- This is the body of a driven roller in a load moving skate. It joins a polyurethane tread to the hub.
- Datum: the roller's axis and the core's inner face.
- Hub: a ground seat of 68.05 mm diameter, 90 mm long. A key 20 mm wide and 45 mm long, with round ends, stands 4.5 mm proud of it.
- Tread: moulded onto the core's rim, 135 mm in outside diameter and at least 7 mm thick. It must not creep sideways.
- The roller bay is 94 mm wide, and the hub floats 0.5 mm each way in it.
- Load: 25 kN radially, and 50 kN for moments on uneven floors. Steering adds a side thrust of 0.6 times that. Torque is up to 1,080 N m.
- Needed: 1,200 a year.

Torque and side thrust have to pass from the hub to a plastic tread, so both surfaces of the core matter. I turn it from S355 hollow bar, which saves boring out the middle.

The bore is ground to 68 mm, a press fit of 0.05 mm on the hub that resists side thrust. A 20 mm keyway takes the torque: 1,080 N m at 34 mm radius is 31.8 kN. On the key's 25 mm straight length and 4.5 mm height that is 282 MPa, below the yield point of 345 at this wall thickness, even without help from the press fit.

The rim is 120 mm across and 90 mm wide, which leaves 7.5 mm for the tread. Five grooves, 3 mm wide, 2 mm deep and 16 mm apart, key the tread against side scrub. The rim is also knurled and primed for the bond. Chamfers of 1 mm lead the core onto the hub.

The part in build123d (millimetres):

```python
"""Wheel core."""

from math import hypot
from build123d import *

ROLLER_D = 135
ROLLER_W = 90
TREAD_T = 7.5
HUB_D = 68
WHEEL_KEY = (20, 12, 45)
WHEEL_KEYWAY = 4.9
CORE_GROOVES, CORE_GROOVE_PITCH, CORE_GROOVE_W, CORE_GROOVE_DEPTH = 5, 16, 3, 2  # they key the tread against side scrub
CORE_D = ROLLER_D - 2 * TREAD_T


def outline(points, plane=Plane.XY):
    """A face through these corners; a third number rounds that corner."""
    face = Face(Wire.make_polygon([p[:2] for p in points]))
    for x, y, r in (p for p in points if len(p) == 3):
        face = face.fillet_2d(r, [min(face.vertices(), key=lambda v: hypot(v.X - x, v.Y - y))])
    return plane * face


def turned(points):
    """The half section (radius, z) of a round piece."""
    return outline(points, Plane.XZ)


CORE_GROOVE_Z = [ROLLER_W / 2 + (k - (CORE_GROOVES - 1) / 2) * CORE_GROOVE_PITCH for k in range(CORE_GROOVES)]
CORE_RIM = [(CORE_D / 2, 0), *[(CORE_D / 2 - depth * CORE_GROOVE_DEPTH, z + side * CORE_GROOVE_W / 2) for z in CORE_GROOVE_Z for depth, side in ((0, -1), (1, -1), (1, 1), (0, 1))], (CORE_D / 2, ROLLER_W)]

with BuildPart() as core:
    revolve(turned([(HUB_D / 2, 0), *CORE_RIM, (HUB_D / 2, ROLLER_W)]))
    chamfer(core.edges().filter_by(GeomType.CIRCLE).filter_by(lambda e: e.radius < HUB_D / 2 + 1), 1)
    Box(HUB_D / 2 + WHEEL_KEYWAY, WHEEL_KEY[0], ROLLER_W, align=(Align.MIN, Align.CENTER, Align.MIN), mode=Mode.SUBTRACT)

result = core.part
```
